This piece joins the tubular shin of a walking rover to its knee pivot. The datum is the knee pin's axis, with the shin upright.

- Knee pin: 8 mm, in two flanged bushes pressed in from either side. Each is 10 mm outside and 6.5 mm long, with a flange 15 mm across and 1 mm thick.
- The thigh's fork is 20.2 mm wide inside. Its ears have a 10 mm radius round the pin. Above the pin the fork runs on up to the lift actuator's pin, and a scoop is cut through it for this piece's top corner: 5.5 mm in radius, its centre 19 mm above the pin, square to the thigh's tube, and 1 mm back toward the hip.
- Shin: 22 mm tube, its axis 32 mm outboard of the pin, its end 6 mm above the pin. A 3 mm cross pin, 28 mm long and parallel to the knee pin, passes it 10 mm below that end.
- The shin swings 18° in and 35° out with the thigh as it stands, 21° down from level. As the thigh moves too, the shin turns in the fork from 5° in to 75° out, counted from square to the thigh's tube.
- Loads: 160 N up or 110 N sideways at the sole, 288 mm below; up to 630 N on the pin.
- Six a year, in dry sand.

The sideways load is the hard one: 110 N × 0.288 m = 32 N m tries to twist the piece out of its fork. So the lug is 18 mm wide, which with two 1 mm flanges leaves only 0.2 mm of play in the fork.

I mill it from 6061-T6 in one piece. The shin's socket is 22.1 mm in bore and 26 mm deep, with room for adhesive, and closed by 4 mm on top. The cross pin locks the tube's height and turn.

The body round the socket is 29 mm square, which leaves 3.4 mm of wall and hides the 28 mm pin. It starts 17.5 mm from the knee axis, so it clears the round ends of the fork's ears by 7.5 mm. The tight place is above them: the body's top corner turns at 20.2 mm about the pin and dips into the fork's scoop. At 75° out it lies 4.2 mm from the centre of that 5.5 mm radius, which leaves 1.3 mm, so the body must not grow upward or toward the pin. The lug's end is rounded at 10 mm about the pin so that it can swing. Its inner corners have a 3.2 mm radius for the cutter.

CAD program (build123d, mm):

```python
"""Knee collar. Origin on the knee's axis."""

from math import hypot
from build123d import *

LEAD = 0.4  # lead-in chamfer of bores, spigots and shaft ends
PRESS = 0.02
BOND = 0.1
BUSH_D = 10
KNEE_LUG_W = 18
THIGH_PIN_D, THIGH_PIN_IN = 3, 10
THIGH_PIN_HOLE = THIGH_PIN_D - PRESS
SHIN_D = 22
SHIN_OUT = 32
KNEE_COLLAR_D, KNEE_COLLAR_TOP, KNEE_COLLAR_H, KNEE_COLLAR_CAP = 29, 10, 30, 4
SHIN_TOP = KNEE_COLLAR_TOP - KNEE_COLLAR_CAP


def cut_corners(points):
    """The outline through points; a third number breaks that corner by so much."""
    out = []
    for before, (x, y, *size), after in zip(points[-1:] + points[:-1], points, points[1:] + points[:1]):
        for near in (before, after) if size else ():
            share = size[0] / hypot(near[0] - x, near[1] - y)
            out.append((x + (near[0] - x) * share, y + (near[1] - y) * share))
        out += [] if size else [(x, y)]
    return out


class Turned(BasePartObject):
    """A body of revolution about z, from its outline: (diameter, z) or (diameter, z, chamfer)."""

    def __init__(self, *outline, mode=Mode.ADD):
        corners = cut_corners([(d / 2, *rest) for d, *rest in outline])
        section = Face(Wire.make_polygon([(r, 0, z) for r, z in corners]))
        super().__init__(Solid.revolve(section, 360, Axis.Z), mode=mode)


class Bore(Turned):
    """A hole down from z = 0 with a lead-in; through: one at its far end too; point: it ends in the drill's cone."""

    def __init__(self, d, depth, lead=LEAD, through=False, point=False):
        mouth = [(d + 2 * lead, 0), (d, -lead)] if lead else [(d, 0)]
        end = [(d, lead - depth), (d + 2 * lead, -depth)] if through and lead else [(d, -depth)]
        super().__init__((0, 0), *mouth, *end, (0, -depth - 0.3 * d * point), mode=Mode.SUBTRACT)


def facing(at, way):
    """The place at a point whose z looks that way."""
    return Plane(origin=at, z_dir=way).location


def pin_hole(at, d, width):
    """A hole along y through a piece that is width wide, with a lead-in at both ends."""
    with Locations(facing((at[0], width / 2, at[1]), (0, 1, 0))):
        Bore(d, width, through=True)


def point(frame, at=(0, 0, 0)):
    return list((frame * Pos(*at)).position)


bottom = KNEE_COLLAR_TOP - KNEE_COLLAR_H
with BuildPart() as collar:
    with BuildSketch(Plane.XY.offset(bottom)):
        with Locations((SHIN_OUT, 0)):
            RectangleRounded(KNEE_COLLAR_D, KNEE_COLLAR_D, 10)
    extrude(amount=KNEE_COLLAR_H)
    with BuildSketch() as lug:
        with Locations((SHIN_OUT, 0)):
            RectangleRounded(KNEE_COLLAR_D, KNEE_COLLAR_D, 10)
        Rectangle(SHIN_OUT, KNEE_LUG_W, align=(Align.MIN, Align.CENTER))
        fillet([v for v in lug.vertices() if 1 < v.X < SHIN_OUT and abs(abs(v.Y) - KNEE_LUG_W / 2) < 0.01], 3.2)
    extrude(amount=KNEE_COLLAR_TOP, both=True)
    Cylinder(KNEE_COLLAR_TOP, KNEE_LUG_W, rotation=(90, 0, 0))
    pin_hole((0, 0), BUSH_D, KNEE_LUG_W)
    with Locations(facing((SHIN_OUT, 0, bottom), (0, 0, -1))):
        Bore(SHIN_D + BOND, KNEE_COLLAR_H - KNEE_COLLAR_CAP)
    with Locations(facing((SHIN_OUT, KNEE_COLLAR_D / 2, SHIN_TOP - THIGH_PIN_IN), (0, 1, 0))):
        Bore(THIGH_PIN_HOLE, KNEE_COLLAR_D, lead=0)

result = collar.part
```
